- Lobed disc of a cycloidal reducer on show in an exhibition arm. Two work side by side, opposed by 180°; one design must serve both places.
- Datum: the disc's centre, angles from the first crank.
- It rolls inside 30 fixed pins, Ø6 on a Ø120 circle, and advances one lobe per crank turn.
- Three cranks at radius 33.6 (0°, 120°, 240°) carry it round an orbit of 1.5 mm radius. Their needles run in hard races, outside Ø25.025 and 9.8 wide, that are pressed in.
- Three posts of the cranks' carrier pass through, 17 wide on radius 40, round-ended, their end centres 20° either side of 60°, 180° and 300°.
- A Ø18 shaft turns in the middle.
- Axial room: 10 mm.
- 110 N·m peak per disc, cranks at 450 rpm, in grease.
- A few arcminutes of play are acceptable.
- Six a year.

With 30 pins and one lobe per turn, the disc has 29 lobes. They need a hard, accurate flank. Hardening would distort them, and grinding them afterwards takes a profile grinder. Since some play is allowed, I mill them in steel that is sold at 450 HB and never quench it. The flanks stand 0.03 mm off the pins. Tips and roots carry no torque and stand off 0.06 mm.

The faces are ground to 9.8 mm, which leaves 0.2 mm of the axial room. Race seats are Ø25, so the races are 0.025 mm tight.

Each post window is 2 mm larger all round than its post: 1.5 mm for the orbit and 0.5 mm to spare. The Ø22 centre hole clears the shaft by the same 0.5 mm. Webs of about 3 mm remain between windows and races.

The lobes are set a quarter of a lobe round from the first crank, so the second disc is the first turned over. A Ø2.5 hole marks that crank.

CAD program (CadQuery, mm):

```python
"""Shoulder disc."""

import math
import cadquery as cq


def polar(radius, angle, centre=(0, 0)):
    return centre[0] + radius * math.cos(math.radians(angle)), centre[1] + radius * math.sin(math.radians(angle))


PINS = 30
LOBES = PINS - 1
LOBE_PHASE = -90 / LOBES  # a quarter of a lobe, so that the second disc is the first turned over
LOBE_PLAY, LOBE_RELIEF = 0.03, 0.03  # the flanks stand off the pins by the first, and tips and roots, which carry no torque, by both
DISC_PLAY = 0.1
CRANK_ANGLES, POST_ANGLES = (0, 120, 240), (60, 180, 300)
TIMING_HOLE = 2.5

throw = 1.5
width = 10  # of an eccentric
race = 25
module, gear, sun = 0.7, 78, 18
pin_circle = 120
pin = 6
post = (40, 17, 20)  # radius, width, half the sweep
disc_bore = 22

crank_radius = module * (sun + gear) / 2
cranks = [polar(crank_radius, a) for a in CRANK_ANGLES]
timing_hole = ((disc_bore / 2 + crank_radius - race / 2) / 2, 0)


def lobe_point(lobes):
    """The disc's edge, so many lobes from the valley of the first pin."""
    turn = 360 * lobes / LOBES
    centre, orbit = complex(*polar(pin_circle / 2, turn)), complex(*polar(throw, PINS * turn))
    normal = centre - PINS * orbit
    lean = normal / orbit
    play = LOBE_PLAY + LOBE_RELIEF * (lean.real / abs(lean)) ** 2
    point = (centre - orbit - (pin / 2 + play) * normal / abs(normal)) * complex(*polar(1, LOBE_PHASE))
    return point.real, point.imag


def posts(sketch, grow=0.0):
    radius, across, sweep = post
    half = across / 2 + grow
    for angle in POST_ANGLES:
        first, last = angle - sweep, angle + sweep
        sketch = (
            sketch.moveTo(*polar(radius - half, first))
            .threePointArc(polar(radius - half, angle), polar(radius - half, last))
            .threePointArc(polar(half, last + 90, polar(radius, last)), polar(radius + half, last))
            .threePointArc(polar(radius + half, angle), polar(radius + half, first))
            .threePointArc(polar(half, first - 90, polar(radius, first)), polar(radius - half, first))
            .close()
        )
    return sketch


# Both discs go in with their timing holes toward the same crank.
# The lobes are milled, with play and relief to suit, in steel that is sold hard, and the needles run in pressed-in races, where a profile grinder would allow one piece at 60 HRC
spacing = [k / 28 - 0.09 * math.sin(2 * math.pi * k / 28) for k in range(29)]  # closer in the valleys
outline = cq.Workplane("XY")
for lobe in range(LOBES):
    outline = outline.spline([lobe_point(lobe + s) for s in spacing])
outline = (
    outline.close()
    .moveTo(0, 0).circle(disc_bore / 2)
    .pushPoints(cranks).circle(race / 2)
    .moveTo(*timing_hole).circle(TIMING_HOLE / 2)
)
outline = posts(outline, throw + 0.5)

result = outline.extrude(width / 2 - DISC_PLAY, both=True, clean=False)
```
